One person lifts the hood of a roadside transformer by a single handle low on its front, usually in work gloves. We need that handle, 1,200 a year.

It sits on the hood's flat front panel, which is 2 mm mild steel sheet, centred on the width and 185 mm above the transformer's base. That is 0.90 m from the hinge, so opening takes about 164 N, and never more than 200 N. While the hood is locked, the public may heave at the handle; allow 500 N in any direction.

A lock tab lies on the same panel and reaches up to 165 mm, so keep above that. Measured from the panel, the closed unit's permitted depth leaves 198 mm in front. The handle is out in rain and road salt all year, and hands rub it at every visit.

The handle needs room for a gloved hand and the strength to take a 500 N heave. A U bent from 10 mm round bar gives the room and a strong enough grip in one piece, with no edges to cut a glove. Its two ends stand on discs, which are welded to the panel and spread the load on its thin sheet.

The legs are 140 mm apart between centres, so 130 mm is clear for the hand. The grip's centre stands 45 mm out, which leaves 40 mm behind it for the fingers, and 35 mm over the discs. The whole handle projects 50 mm of the 198 mm allowed. The corners are bent to a 15 mm radius on the bar's centre line.

Taken as a simple beam, the grip sees 500 x 140 / 4 = 17,500 N·mm in its middle. A 10 mm bar has a modulus of 98 mm³, so the stress is 178 MPa, below the yield of 304 at about 205 MPa. A 500 N pull straight up in the middle gives 250 x 40 / 98 = 102 MPa where the legs meet their discs.

Without the discs, the panel would fail that same pull. Each foot turns on it with 250 x 45 = 11,250 N·mm, and round a 10 mm foot the 2 mm sheet would see about 6 x 11,250 / (2π x 5 x 2²) = 537 MPa, against a yield of 235 MPa. So each leg has a 304 disc at its foot, 30 mm across and 5 mm thick, welded all round to the leg and to the panel; the legs end 5 mm short of the panel, on the discs. That brings the sheet down to 179 MPa, and the discs reach down to 170 mm, still above the lock tab. Their front rims are chamfered by 1 mm to spare the gloves.

Hands wear the paint off a grip. Under it, 304 bar may stain brown or pit a little in road salt, but it doesn't rust away as plain steel would.

The part in CadQuery (millimetres):

```python
"""Hood handle.

The panel's face is y = 0 and the handle stands out to -y.
z = 0 is the bar's centre, 185 mm above the transformer's base.
"""

import cadquery as cq

GRIP_W = 140
GRIP_REACH = 45
GRIP_D = 10
GRIP_R = 15
FOOT_D = 30  # discs that spread a heave on the 2 mm panel
FOOT_T = 5
FOOT_CHAMFER = 1

width = GRIP_W
reach = GRIP_REACH
d = GRIP_D
radius = GRIP_R

x = width / 2

path = (
    cq.Workplane("XY")
    .moveTo(-x, -FOOT_T)
    .lineTo(-x, -reach + radius)
    .tangentArcPoint((radius, -radius))
    .lineTo(x - radius, -reach)
    .tangentArcPoint((radius, radius))
    .lineTo(x, -FOOT_T)
)

feet = (
    cq.Workplane("XZ")
    .pushPoints([(-x, 0), (x, 0)])
    .circle(FOOT_D / 2)
    .extrude(FOOT_T)
    .faces("<Y")
    .chamfer(FOOT_CHAMFER)
)

result = cq.Workplane("XZ", origin=(-x, -FOOT_T, 0)).circle(d / 2).sweep(path).union(feet)
```
